In a toy quadcopter a lithium pouch cell lies under a plastic deck, and the circuit board stands above it. The deck has two openings above the pouch, so a sharp solder joint or a loose strand of wire could reach the pouch. Close them.

Datum: centre of the deck, on its top face. The openings are 14 mm wide in x and run from 3.2 to 10 mm on either side in y. The bridge between them has a 3.3 mm hole in its middle. Four posts stand at (±6.2, ±13.5), with feet 4.1 mm across. The cell's top is 1 mm below the datum face and the board's underside 4.2 mm above it.

The voltage is 3.7 V. The part goes in by hand from above before the board, and must stay put when the aircraft crashes. 200,000 a year.

Both openings and the hole lie within 14 by 20 mm, so one plain rectangle covers all three. I make it 16 by 22 mm: that leaves a 1 mm border to stick to the deck on every side, besides the bridge in the middle. Its ends stay 0.4 mm clear of the posts' feet, so it lies flat.

The material is PET film with an adhesive back, 0.2 mm thick. At 3.7 V any film insulates; the thickness is there to resist a wire end or a solder point. It takes almost none of the 4.2 mm under the board.

It is cut on a steel-rule die. The corners are rounded to 0.8 mm so that they do not lift. The rectangle fits either way round.

The model, in CadQuery:

```python
"""Insulating sheet."""

import cadquery as cq

SHEET_SIZE = (16, 22, 0.2)
SHEET_CORNER = 0.8

result = cq.Workplane("XY").box(*SHEET_SIZE, centered=(True, True, False)).edges("|Z").fillet(SHEET_CORNER)
```
